A plastic flap of about 15 g closes the mouth of a switch's contact chamber once the moving contact has left. This spring shuts it and keeps it shut in any mounting position. It sits on the flap's hinge pin, 3.9 in diameter, in a gap of 12 between two lugs. In front of the pin the flap's upper face lies 3.4 below the pin's axis; behind it a fixed rib, 3 thick and centred 10 from the axis, has its top at the same level. The contact pushes the flap up by about 85° at each of 1,000 operations. Arc gas and some condensation reach the place. We need 3,600 a year.

A torsion spring fits round the pin and needs no anchor, since flap and rib offer two faces at one height. I wind it from 0.8 mm stainless 301, which stands the damp without plating.

Ten turns on a mean diameter of 6 give about 19 N·mm per radian. Wound up by 45° at rest, it holds the flap with 15 N·mm, against about 4 N·mm from the flap's weight. At 85° more it reaches 43 N·mm, or 32 x 43 / (π x 0.8³) = 860 MPa before the curvature factor, which is moderate for this wire.

Opening winds the coil tighter. Its bore then shrinks from 5.2 to about 5.1, still free of the pin. A pitch of 1 leaves the turns room to move, and the coil's 10.8 length fits the gap. The front leg is 20 long and bears well out on the flap; the rear one, 13 long, reaches past the rib.

The part in CadQuery (millimetres):

```python
"""Shutter spring, drawn as it sits on the closed flap, wound up by 45 degrees; +x points down. It is made with the front leg 45 degrees lower than drawn."""

import math
import cadquery as cq

SIDES = (-1, 1)
TORSION = {"shutter": (6, 0.8, 10, -1, (20, 13), (0, 0), 45), "trip": (12.6, 1.2, 8, -1.5, (17.5, 30), (-10, -10), 90), "pawl": (12.5, 1, 3.75, 1.3, (17, 13), (-17, 6), 50)}


def torsion_legs(name):
    """Root and tip of each leg. The coil lies along z, and the front leg leaves it at +x; pushing that leg toward -x winds it tighter."""
    d, _, turns, pitch, lengths = TORSION[name][:5]
    hand = math.copysign(1, pitch)
    legs = []
    for s, length in zip(SIDES, lengths):
        turn = cq.Location((0, 0, 0), (0, 0, 1), 360 * hand * turns * (s > 0))
        points = [(d / 2, y, s * turns * abs(pitch) / 2) for y in (0, s * hand * length)]
        legs.append([cq.Vector(*(turn * cq.Location(p)).toTuple()[0]) for p in points])
    return legs


name = "shutter"

d, wire, turns, pitch = TORSION[name][:4]
length = turns * abs(pitch)
(root, tip), (end_root, end_tip) = torsion_legs(name)

coil = cq.Wire.makeHelix(abs(pitch), length, d / 2, cq.Vector(0, 0, -length / 2), lefthand=pitch < 0)
path = cq.Wire.assembleEdges(
    [cq.Edge.makeLine(tip, root), *coil.Edges(), cq.Edge.makeLine(end_root, end_tip)]
)

spring = (
    cq.Workplane(cq.Plane(origin=tip, xDir=(1, 0, 0), normal=root - tip))
    .circle(wire / 2)
    .sweep(path, transition="transformed")
)

result = spring
```
